- Connects the lower ends of two opposed actuator pairs to a prosthetic foot.
- Datum: the ankle pin's axis; x toward the toe, z up.
- Bearings: two spherical bearings, outer ring 19 × 6 mm, ball 9 mm wide, centred at x ±50, z 0, with axes side to side. Spiral retaining rings are available.
- The actuators flank each bearing, their inner faces 11 mm from the centre plane.
- Above: the ankle base's flat underside at z −30, 64 mm long and 48 mm wide. Two 5 mm dowels come down from it at x ±20.
- Below: the foot's keel, whose top can be placed to suit. An M10 bolt at x 0 clamps all three together.
- Load: 4,350 N at the rear bearing or 3,670 N at the front one, repeated. Both pull upward and lean toward the ankle, by 22° at the rear and 25° at the front.
- Quantity: two a year.

Each bearing stands 18 mm beyond the edge of the ankle base, so the plate works as a short cantilever on both sides. I make plate and both eyes from one piece of 7075-T6, so no joint lies in the path of the pull.

The rear pull has a part of 4,035 N upward and one of 1,625 N forward, which acts 36 mm above the plate's middle and adds to the bending. At the base's edge the moment is 4,035 N × 18 mm + 1,625 N × 36 mm = 131 N m. The plate is 12 mm thick and about 40 mm wide there, which gives 137 MPa in plain bending. The fillet of the eye's horn begins at the same place, and I allow 200 MPa for it. Repeated from zero, that is 100 MPa either side of the mean. 7075-T6 bears some 160 MPa fully reversed and yields near 500 MPa, so the plate holds.

The horns rise from z −30 to eyes of 14 mm radius, 9 mm wide, which leaves room for the actuators to turn. Each bearing sits between a lip and a ring groove.

Seen from above, the plate narrows at the foot bolt, where it bends least, and toward the tips. Slip holes of 5.05 mm fit the dowels.

The part in OpenSCAD (millimetres):

```openscad
// Anchor plate. Plate and eyes are one piece: 200 MPa at the base's edge under the rear pair's greatest pull.

$fn = 96;

eps = 0.01;
ARC_STEPS = 24;

M10_CLEARANCE = 11;
LEAD_IN = 0.5;
BASE_BOTTOM = -30;
BASE_HALF = 32;
EYE_W = 9;
EYE_LIP = 17;
LUG_EYE_R = 14;
EYE_FILLET = 3;
BEARING_D = 19;
BEARING_W = 6;
BEARING_SEAT = BEARING_D - 0.03;
// for a light spiral retaining ring in a 19 bore
GROOVE_D = 19.76;
GROOVE_W = 0.56;
LEVER = 50;
ANCHOR_T = 12;
ANCHOR_HALF = 20;
ANCHOR_END = 8;
ANCHOR_EDGE = 2;
HORN_FILLET = 4;
ANCHOR_WAIST = 14;  // the plate bends least at the foot bolt
FOOT_TOP = BASE_BOTTOM - ANCHOR_T;
DOWEL_SLIP = 5.05;
DOWEL_X = 20;
ANCHOR_TIP = LEVER + LUG_EYE_R;


function unit(v) = v / norm(v);

// The points of the arc of radius r that rounds corner p between its neighbours a and b.
function corner_arc(a, p, b, r) =
    let (
        u = unit(a - p),
        v = unit(b - p),
        half = acos(u * v) / 2,
        centre = p + unit(u + v) * r / sin(half),
        middle = atan2(p.y - centre.y, p.x - centre.x),
        sweep = (cross(v, u) > 0 ? 1 : -1) * (90 - half)
    )
    [for (i = [0 : ARC_STEPS])
        let (t = middle + sweep * (2 * i / ARC_STEPS - 1))
        centre + r * [cos(t), sin(t)]];

// A face through [u, v, corner radius].
module blunt_polygon(corners) {
    n = len(corners);
    xy = [for (c = corners) [c.x, c.y]];
    polygon([
        for (i = [0 : n - 1])
            each corners[i][2] > 0
                ? corner_arc(xy[(i + n - 1) % n], xy[i], xy[(i + 1) % n], corners[i][2])
                : [xy[i]]
    ]);
}

// A face through [x, y, corner radius] and their mirror images across x.
module symmetric_polygon(half) {
    blunt_polygon([
        each half,
        for (i = [len(half) - 1 : -1 : 0]) [half[i].x, -half[i].y, half[i][2]]
    ]);
}

// A through hole down from the origin, chamfered at its mouth.
module bore(d, length, lead_in = 0) {
    translate([0, 0, -length - eps])
        cylinder(d = d, h = length + 2 * eps);
    if (lead_in > 0)
        translate([0, 0, -lead_in])
            cylinder(r1 = d / 2, r2 = d / 2 + lead_in + eps, h = lead_in + eps);
}

// From -y, past the retaining ring's groove, down to a lip; the cut starts 5 mm outside the eye's face.
module bearing_seat() {
    r = BEARING_SEAT / 2;
    deep = (EYE_W + BEARING_W) / 2;
    face = BEARING_W - deep;
    translate([0, -EYE_W / 2, 0])
        rotate([90, 0, 0])
            rotate_extrude()
                polygon([
                    [0, 5],
                    [r + LEAD_IN, 5],
                    [r + LEAD_IN, 0],
                    [r, -LEAD_IN],
                    [r, face + GROOVE_W],
                    [GROOVE_D / 2, face + GROOVE_W],
                    [GROOVE_D / 2, face],
                    [r, face],
                    [r, -deep],
                    [EYE_LIP / 2, -deep],
                    [EYE_LIP / 2, -EYE_W - 5],
                    [0, -EYE_W - 5]
                ]);
}

module anchor_plan() {
    symmetric_polygon([
        [-ANCHOR_TIP, ANCHOR_END, 0],
        [-BASE_HALF - 2, ANCHOR_HALF + 1, 20],
        [0, ANCHOR_WAIST, 60],
        [BASE_HALF + 2, ANCHOR_HALF + 1, 20],
        [ANCHOR_TIP, ANCHOR_END, 0]
    ]);
}

// From the side: the plate, and a horn at each end that rises to its eye.
module anchor_outline() {
    inner = LEVER - LUG_EYE_R;
    half = [
        [inner, BASE_BOTTOM, HORN_FILLET],
        [inner, 0, 0],
        [ANCHOR_TIP, 0, 0],
        [ANCHOR_TIP, FOOT_TOP, ANCHOR_EDGE]
    ];
    blunt_polygon([
        each half,
        for (i = [len(half) - 1 : -1 : 0]) [-half[i].x, half[i].y, half[i][2]]
    ]);
    for (side = [-1, 1])
        translate([side * LEVER, 0])
            circle(r = LUG_EYE_R);
}

// The space beside the eyes, with a fillet at their foot.
module cheek(side) {
    rotate([90, 0, 90])
        linear_extrude(height = 2 * (ANCHOR_TIP + 1), center = true)
            blunt_polygon([
                [side * EYE_W / 2, BASE_BOTTOM, EYE_FILLET],
                [side * 2 * ANCHOR_HALF, BASE_BOTTOM, 0],
                [side * 2 * ANCHOR_HALF, 2 * LUG_EYE_R, 0],
                [side * EYE_W / 2, 2 * LUG_EYE_R, 0]
            ]);
}

difference() {
    intersection() {
        rotate([90, 0, 0])
            linear_extrude(height = 2 * (ANCHOR_HALF + 1), center = true)
                anchor_outline();
        linear_extrude(height = 2 * (-FOOT_TOP + 1), center = true)
            anchor_plan();
    }
    for (side = [-1, 1]) {
        cheek(side);
        translate([side * LEVER, 0, 0])
            bearing_seat();
        translate([side * DOWEL_X, 0, BASE_BOTTOM])
            bore(DOWEL_SLIP, ANCHOR_T, 0.3);
    }
    translate([0, 0, BASE_BOTTOM])
        bore(M10_CLEARANCE, ANCHOR_T);
}
```
